The fixed half of a drone's outrunner motor needs a body that carries its bearings and stator, 4,000 a year, open to rain and spray, under 325 N of upward thrust and 14 N m of torque. It stands on a plastic deck 84 mm across, the datum, with a centring ring 27.7 mm across and 2.5 mm high, four M5 bolts coming up at ±18 × ±28 mm and two 11 mm air holes at (0, ±31.5). Two 28 × 8 mm bearings sit at 6 to 14 mm and 36 to 44 mm height, the lower one taking the thrust and the upper one floating on a 1.5 mm wave spring, and a stator with a 40 mm bore rests at 17 mm height, with its windings reaching down to 9.5 mm outside a 48 mm recess.

Bearings and stator must share one axis, so this is a turned part in 6061-T6. Both bearing seats and the stator's seat are cut in one chucking, the lower bearing's with a back-boring bar.

The lower seat is 27.98 mm, a press fit, and ends in a shoulder above the bearing that takes the upward thrust. It runs down to the deck, so the same bore also fits over the centring ring. The upper seat is 28.02 mm, so that the spring can move that bearing. Between them the bore is 25 mm.

The stator presses on a 40.04 mm band, from 17 to 32 mm height. That lies between the two bearing seats, so the press fit closes neither. Above the band the hub drops to 39.6 mm, and the stator slides on freely. A 46 mm shoulder sets its height.

The flange is 80 mm across and 7 mm thick, which gives M5 nearly nine turns and stays 2.5 mm under the windings. Its two 11 mm holes continue the deck's air path.

CAD program (CadQuery, mm):

```python
"""Motor foot. The deck that it stands on is at z = 30, so heights here are 30 mm more than those above the deck."""

import cadquery as cq

BASE_TOP = 30
MOTOR_BOLTS = [(x, y) for x in (-18, 18) for y in (-28, 28)]  # M5 threads for the bolts that come up through the deck
VENTS, VENT_BORE = [(0, -31.5), (0, 31.5)], 11  # in line with the deck's air holes
FOOT_D, FOOT_T = 80, 7
HUB_D, HUB_SHOULDER, HUB_TOP = 40, 46, 74
STATOR_SEAT, STATOR_GRIP = HUB_D + 0.04, (47, 62)  # tight and knurled (drawn smooth) between the two bearings' seats, so that it closes neither
HUB_RELIEF = HUB_D - 0.4
BEARING_D = 28
BEARING_W = 8
BEARING_SEAT, FLOATING_SEAT = BEARING_D - 0.02, BEARING_D + 0.02  # N7 below, where the thrust goes, and G7 above
PRELOAD_H = 1.5
BEARINGS_Z = (36, HUB_TOP - BEARING_W)


def half_section(*points):
    """The half section (radius, height) of a round piece, to revolve about Z."""
    return cq.Workplane("XZ").polyline(points).close()


flange, lower, upper = BASE_TOP + FOOT_T, BEARINGS_Z[0] + BEARING_W, BEARINGS_Z[1] - PRELOAD_H
fixed, floating, hub, relief = BEARING_SEAT / 2, FLOATING_SEAT / 2, STATOR_SEAT / 2, HUB_RELIEF / 2
land, (low, high) = BEARING_D / 2 - 1.5, STATOR_GRIP
foot = (
    half_section((fixed + 0.5, BASE_TOP), (FOOT_D / 2 - 0.5, BASE_TOP), (FOOT_D / 2, BASE_TOP + 0.5), (FOOT_D / 2, flange), (HUB_SHOULDER / 2, flange), (HUB_SHOULDER / 2, low), (hub, low),
                 (hub, high), (relief, high + 1), (relief, HUB_TOP - 0.5), (relief - 0.5, HUB_TOP), (floating + 0.5, HUB_TOP), (floating, HUB_TOP - 0.5), (floating, upper),
                 (land, upper), (land, lower), (fixed, lower), (fixed, BASE_TOP + 0.5))
    .revolve(360, (0, 0, 0), (0, 1, 0))
    .copyWorkplane(cq.Workplane("XY", origin=(0, 0, flange)))
    .pushPoints(MOTOR_BOLTS)
    .hole(5, FOOT_T)
    .pushPoints(VENTS)
    .hole(VENT_BORE, FOOT_T)
)

result = foot
```
